- One on each side of a roll of cover film, to keep the turns from sliding off sideways.
- The operator must be able to see how much film is left.
- Rolls are up to 200 mm across, on a core 94 mm outside.
- It is centred on a 76 mm plug and clamped between the core's end and an 80 mm flange, under a spring of 11 N.
- It turns with the roll at up to about 30 rpm, and comes off by hand at every film change.
- 400 a year.

Seeing the film calls for a transparent sheet, and the shape is a flat ring, so I laser cut it from acrylic. The laser leaves a smooth edge, but also stress in it, and alcohol on a cleaning cloth would then craze or crack it. So the discs are annealed after cutting, for two hours at 80 °C, lying flat, and cooled slowly.

A diameter of 225 mm stands 12.5 mm beyond the largest roll, enough to hold its outer turns and to give fingers an edge.

The bore is 76.3 mm. That is 0.15 mm clear of the plug all round, so the disc drops on easily, yet the flange still overlaps it by 1.85 mm.

At 3 mm the sheet stays flat on its own. The film hardly loads it, since it only guides the edges of the turns.

The model, in build123d:

```python
"""Clear disc."""

from build123d import *

CLEAR_DISC_D = 225
CLEAR_DISC_T = 3
CORE_PLUG_D = 76


def outline(*points):
    """A sketch through corners (u, v), or (u, v, radius) where one is rounded."""
    with BuildSketch(mode=Mode.PRIVATE) as sketch:
        with BuildLine():
            Polyline(*[p[:2] for p in points], close=True)
        make_face()
        for u, v, r in (p for p in points if len(p) == 3 and p[2]):
            fillet(sketch.vertices().sort_by_distance((u, v, 0))[0], r)
    return sketch.sketch


def turned(*points, mode=Mode.ADD):
    """Revolves a half section (r, z) about z."""
    add(revolve(Plane.XZ * outline(*points), Axis.Z, mode=Mode.PRIVATE), mode=mode)


def stepped(start, *steps, bore=0, edge=0.5, lead=0):
    """A turned piece along z from start, in steps (diameter, z where it ends), with both ends chamfered; lead chamfers the bore."""
    section, z = [], start
    for d, end in steps:
        section += [(d / 2, z), (d / 2, end)]
        z = end
    if edge:
        first, last = section[0][0], section[-1][0]
        section = [(first - edge, start), (first, start + edge), *section[1:-1], (last, z - edge), (last - edge, z)]
    mouths = [(bore / 2, z - lead), (bore / 2, start + lead)] if lead else []
    turned((bore / 2 + lead, start), *section, (bore / 2 + lead, z), *mouths)


with BuildPart() as disc:
    stepped(0, (CLEAR_DISC_D, CLEAR_DISC_T), bore=CORE_PLUG_D + 0.3, edge=0)

result = disc.part
```
